Please design the part that carries a swivel castor under a driverless pallet truck. We need 120 a year.

Datum is the castor's swivel axis. The castor's top plate is 110 x 110 mm, with four M10 threads, 10 mm deep, on an 84 x 84 mm square; it bolts up against your underside. The truck's 8 mm steel skirt stands 116 mm outboard. A 10 mm steel bulkhead stands on your top face, from 75 to 85 mm towards the forks. A frame plate stands 90 mm inboard. An M6 screw comes through the skirt 65 mm towards the forks, 2 mm above your lower face, and its tip may stand proud.

The castor carries up to 2 kN; allow 6 kN for floor joints. Its wheels trail 35 mm in any direction.

The plate has to pass a wheel load into two walls that meet it at right angles, so it is a flat piece welded to both. Laser-cut S355 needs no tool.

It is 191 x 162 mm. The outboard edge meets the skirt at 116 mm. The inboard edge stops at 75 mm, 15 mm short of the frame plate. Towards the forks it runs to 100 mm, 15 mm past the bulkhead, which leaves a ledge for a weld on each side.

Thickness is 15 mm. If the skirt alone held it, 6 kN at 116 + 35 = 151 mm gives 906 N m. The welded edge, 142 mm long after its notch, has 5,325 mm³, so the stress is 170 MPa, under half of yield. The bulkhead lowers it further.

The notch, 20 mm long and 8 mm deep, clears the screw's tip. Four 11 mm holes take M10 screws from above. The free corners are rounded to 15 mm.

CAD program (FreeCAD, mm):

```python
"""Castor plate."""

import math

import FreeCAD as App
import Part
from FreeCAD import Vector

CLEAR = {3: 3.4, 4: 4.5, 5: 5.5, 6: 6.6, 8: 9, 10: 11, 12: 13.5, 16: 17.5}
SKIRT_X = 414
SKIRT_T = 8
STRIP_SCREW_Y = (-125, -205, -355, -505)
WALL_X = SKIRT_X - SKIRT_T
CASTOR = (290, -420)
CASTOR_BOLTS = 84
CASTOR_PLATE_T = 15
UP = Vector(0, 0, 1)


def rounded_line(corners):
    """Straights and arcs through corners (u, v) or (u, v, radius)."""
    points, marks = [Vector(c[0], c[1], 0) for c in corners], []
    for k, (corner, p) in enumerate(zip(corners, points)):
        if len(corner) < 3:
            marks.append((p, None, p))
            continue
        a = (points[k - 1] - p).normalize()
        b = (points[(k + 1) % len(points)] - p).normalize()
        half, r = a.getAngle(b) / 2, corner[2]
        middle = p + (a + b).normalize() * (r / math.sin(half) - r)
        marks.append((p + a * (r / math.tan(half)), middle, p + b * (r / math.tan(half))))
    edges = []
    for k, (start, middle, end) in enumerate(marks):
        if middle is not None:
            edges.append(Part.Arc(start, middle, end).toShape())
        edges.append(Part.LineSegment(end, marks[(k + 1) % len(marks)][0]).toShape())
    return edges


def outline(corners):
    """The face inside rounded corners."""
    return Part.Face(Part.Wire(rounded_line(corners)))


def centred(w, h):
    return [(-w / 2, -h / 2), (w / 2, -h / 2), (w / 2, h / 2), (-w / 2, h / 2)]


def plate(corners, t, holes=()):
    """A flat piece: outline, thickness, and holes as (diameter, places)."""
    piece = outline(corners).extrude(UP * t)
    for d, spots in holes:
        for u, v in spots:
            piece = piece.cut(Part.makeCylinder(d / 2, t + 2, Vector(u, v, -1)))
    return piece


CASTOR_HOLES = centred(CASTOR_BOLTS, CASTOR_BOLTS)

x, y = WALL_X - CASTOR[0], STRIP_SCREW_Y[2] - CASTOR[1]
relief = [(x, y - 10), (x - 8, y - 10, 3), (x - 8, y + 10, 3), (x, y + 10)]  # for the tip of a screw of the rub strip

result = plate([(-75, -62, 15), (x, -62), *relief, (x, 100), (-75, 100, 15)], CASTOR_PLATE_T, [(CLEAR[10], CASTOR_HOLES)])
Part.show(result)
```
